A hanging star lamp has a folding, light-passing shell made of six 60 degree wedges round an axis that leans 15 degrees from level. This is the plain wedge, used four times per lamp: 80,000 a year.

Datum: star centre; positions as (radius, distance along the axis) in mm.

- It is glued to a neighbour on each side, in the planes 30 degrees either side of its middle. Both seams run (0, 71), (58, 39), (58, -39), (0, -71).
- It carries three slim points: one straight out, one leaning toward each end. The star is 450 to 650 mm across.
- It folds flat on its middle plane, down to 10 degrees, and opens again each year. Nothing may cross the axis on the way.
- The core stays free for a light unit of 58 x 87 x 21 mm.
- Mass 22 g at most.
- A 10 N tug on the star spreads through the seams. Dry room.

The wedge has to pass light, weigh little and fold every year, so it is white card of 0.25 mm, 200 g/m². Its facets come to about 0.08 m², or 16 g before tabs. At 80,000 a year a steel-rule die cuts and creases it.

All three points come from one blank. Each side point is creased to the middle point along one base edge and glued along another, which saves two glued joints per wedge. Every facet is a triangle, so the closed shell is stiff although the card is thin.

Between the seams the base has a corner on the middle plane at (68, 16) at each end, and the wedge flattens there. The middle tip lies at radius 283 before trimming, which makes the star about 550 mm across. The blank stops 8 mm short of each tip, where the creases run together.

Base tabs are 10 mm wide. Their ends at the poles are cut back over 25 mm to stay off the axis during folding.

CAD program (CadQuery, mm):

```python
"""Segment."""

from math import atan2, copysign, cos, degrees, radians, sin
import cadquery as cq

SEGMENTS = 6
WEDGE = 360 / SEGMENTS
MIDDLE_APEX = (283, 0)
SIDE_APEX = (146, 230)
POLE = (0, 71)  # where six side points meet
SHOULDER = (58, 39)  # where two middle and two side points meet
GUSSET = (68, 16)  # foot of the middle point's inward fold
CARD = 0.25  # 200 g/m2
CREASE_R = CARD
GLUE = 0.04  # glue line
TIP_CUT = 8  # the blank ends where the creases run together
RELIEF = 1.5  # creases stop short of the base corners
TAB = 10  # base tabs, glued face to face
SLIM_START, SLIM_TAPER = 8, 25  # end of a tab that faces another on the blank
POLE_TAPER = 25  # end of a tab at a pole, which stays off the axis as the star folds
SEAM_TAB, SEAM_START, SEAM_FULL = 8, 25, 60  # long tab: width, and from the apex to its start and its full width
CORD_HOLE, CORD_HOLE_UP = 3, 30
NOTCH = 8  # this and the cord hole are cut only in the closing wedge, not in this one


class Crease:
    def __init__(self, radius, angle, near, far):
        self.radius, self.angle, self.near, self.far = radius, angle, near, far


class Panel:
    def __init__(self, plane, outline, parent, crease, holes=()):
        self.plane, self.outline, self.parent, self.crease, self.holes = plane, outline, parent, crease, holes


def corner(size, turn=0, end=1):
    turn = radians(turn)
    return cq.Vector(end * size[1], -size[0] * sin(turn), size[0] * cos(turn))


def offset(plane, distance):
    return cq.Plane(plane.origin + plane.zDir * distance, plane.xDir, plane.zDir)


def facet(a, b, apex):
    """Middle plane of a facet: from the middle of its base edge, y runs to the tip and z outward."""
    return cq.Plane((a + b) * 0.5, xDir=b - a, normal=(b - a).cross(apex - a))


def crease(face, leaf, a, b, cut_a=RELIEF, cut_b=RELIEF):
    """The fold from one plane to the next along a-b, with the lines on which it leaves and meets them."""
    way = (b - a).normalized()
    n, m = face.zDir, leaf.zDir
    line = n.cross(m)
    angle = degrees(atan2(line.dot(way), n.dot(m)))
    radius = copysign(CREASE_R + CARD / 2, angle)
    # a point on the fold's axis, at the radius below both planes
    centre = (
        m.cross(line) * (face.origin.dot(n) - radius) + line.cross(n) * (leaf.origin.dot(m) - radius)
    ) * (1 / line.dot(line))
    ends = [centre + way * (p - centre).dot(way) for p in (a + way * cut_a, b - way * cut_b)]
    return Crease(radius, angle, *([p + side.zDir * radius for p in ends] for side in (face, leaf)))


def tab(leaf, parent, fold, width, taper_a, taper_b):
    a, b = fold.far
    way = (b - a).normalized()
    out = way.cross(leaf.zDir) * width
    return Panel(leaf, [b, a, a + out + way * taper_a, b + out - way * taper_b], parent, fold)


def panels(apex, base, neighbours, creased, slim, pole=None, tied=None, first=0, parent=None):
    """A point's facets, a tab into the core along each glued base edge, and the long tab. A creased edge runs on into its neighbour,
    the tabs at the slim corner and at the pole are cut back, and the tied facet has a free edge, a notch and a hole."""
    edges = list(zip(base, base[1:] + base[:1]))
    faces = [facet(a, b, apex) for a, b in edges]
    under = offset(faces[0], -CARD - GLUE)
    ridges = [crease(face, leaf, b, apex, cut_b=TIP_CUT) for face, leaf, (a, b) in zip(faces, faces[1:] + [under], edges)]
    raw_edge = crease(faces[-1], faces[0], base[0], apex, cut_b=TIP_CUT)
    tapers = {slim: SLIM_TAPER, pole: POLE_TAPER}
    sides, tabs = [], []
    for i, (face, (a, b), neighbour) in enumerate(zip(faces, edges, neighbours)):
        beside = facet(b, a, neighbour)
        if i in creased:
            fold = crease(face, beside, a, b)
        else:
            leaf = offset(cq.Plane(a, xDir=b - a, normal=face.zDir - beside.zDir), -(CARD + GLUE) / 2)
            fold = crease(face, leaf, a, b, *[SLIM_START if k == slim else RELIEF for k in (i, i + 1)])
            if i != tied:
                tabs.append(tab(leaf, first + i, fold, TAB, *[tapers.get(k, TAB) for k in (i, i + 1)]))
        before = ridges[i - 1] if i else raw_edge
        root = (first + i - 1, before) if i else (parent, crease(beside, face, b, a) if first else None)
        holes = [(0, NOTCH), (CORD_HOLE_UP, CORD_HOLE)] if i == tied else ()
        sides.append(Panel(face, fold.near + ridges[i].near + before.far[::-1], *root, holes))
    seam = crease(faces[-1], under, base[0], apex, SEAM_TAB, SEAM_START)
    return sides + tabs + [tab(under, first + len(faces) - 1, seam, SEAM_TAB, SEAM_TAB, SEAM_FULL - SEAM_START)]


def segment_panels(closing=False):
    """One blank: a middle point, and a side point creased to each of its ends. It flattens on its middle plane."""
    half, middle = WEDGE / 2, corner(MIDDLE_APEX)
    base = [corner(SHOULDER, half), corner(GUSSET), corner(SHOULDER, -half),
            corner(SHOULDER, -half, -1), corner(GUSSET, 0, -1), corner(SHOULDER, half, -1)]
    back, front = corner(SIDE_APEX), corner(SIDE_APEX, 0, -1)
    neighbours = [back, back, corner(MIDDLE_APEX, -WEDGE), front, front, corner(MIDDLE_APEX, WEDGE)]
    leaves = panels(middle, base, neighbours, creased=(0, 3), slim=3, tied=5 if closing else None)
    for end, parent in ((1, 0), (-1, 3)):
        base = [corner(GUSSET, 0, end), corner(SHOULDER, end * half, end), corner(POLE, 0, end), corner(SHOULDER, -end * half, end)]
        neighbours = [middle, corner(SIDE_APEX, end * WEDGE, end), corner(SIDE_APEX, -end * WEDGE, end), middle]
        leaves += panels(corner(SIDE_APEX, 0, end), base, neighbours, creased=(0,), slim=1 if end < 0 else None, pole=2,
                         first=len(leaves), parent=parent)
    return leaves


leaves = segment_panels()

card = cq.Workplane()
for leaf in leaves:
    fold = leaf.crease
    if fold:
        a, b = fold.near
        section = cq.Plane((a + b) * 0.5, xDir=b - a, normal=(b - a).cross(leaves[leaf.parent].plane.zDir))
        bend = (
            cq.Workplane(section)
            .rect((b - a).Length, CARD)
            .revolve(abs(fold.angle), (0, -fold.radius), (copysign(1, fold.angle), -fold.radius))
        )
        card = card.union(bend)
    bottom = offset(leaf.plane, -CARD / 2)
    points = [leaf.plane.toLocalCoords(p).toTuple()[:2] for p in leaf.outline]
    panel = cq.Workplane(bottom).polyline(points).close().extrude(CARD)
    for up, d in leaf.holes:
        panel = panel.cut(cq.Workplane(bottom).moveTo(0, up).circle(d / 2).extrude(CARD))
    card = card.union(panel)

result = card
```
